A driven wheel of an indoor robot turns on an axle in two ball bearings, which sit in one bore of a block. This part keeps them in.

Datum: the axle's centre line and the block's outer face.
- The outer bearing (15 x 32 x 9 mm) ends flush with that face. Only its outer ring may be touched; the ring's face reaches from 26.6 to 32 mm across.
- The block has four M3 threads on a 41 mm circle, at 45 degrees to the vertical. Its face is 56 mm high.
- The axle's shoulder, 19.5 mm across, turns in the middle. Its flange, 64 mm across, turns 6 mm outside the face. Everything, screw heads included, must fit between.
- Load: 140 N outward along the axle, when a wheel with 200 N on it slides sideways at a friction of 0.7.
- Dry rooms, some floor dust.
- 200 a year.

The load is small and the room flat, so a plain ring cut from 2 mm steel sheet will do. It needs no machining, and zinc keeps rust off.

The bore is 27.5 mm. That leaves a 2.25 mm wide land on the outer ring, keeps off the seal, and clears the turning shoulder by 4 mm all round. The outside is 52 mm, which leaves 3.8 mm of metal beyond the 3.4 mm screw holes and stays within the block's 56 mm.

Each of the four screws takes 35 N, with a lever of 5.6 mm to the middle of the land. If only a strip 8 mm wide bends at each, the stress is 35 x 5.6 x 6 / (8 x 2²) = 37 MPa, against a yield of 235 MPa.

With button heads of 1.65 mm the stack is 3.65 mm high, so 2.35 mm stay free before the axle's flange.

CAD program (CadQuery, mm):

```python
"""Bearing cover."""

import cadquery as cq

CLEAR = {3: 3.4, 4: 4.5, 5: 5.5, 6: 6.6, 3.5: 3.9, 4.2: 4.5}
B6002 = (15, 32, 9)
COVER_PCD = 41
COVER_T = 2

result = (
    cq.Workplane("XY")
    .circle(COVER_PCD / 2 + 5.5)
    .circle((B6002[1] - 4.5) / 2)
    .polarArray(COVER_PCD / 2, 45, 360, 4)
    .circle(CLEAR[3] / 2)
    .extrude(COVER_T)
)
```
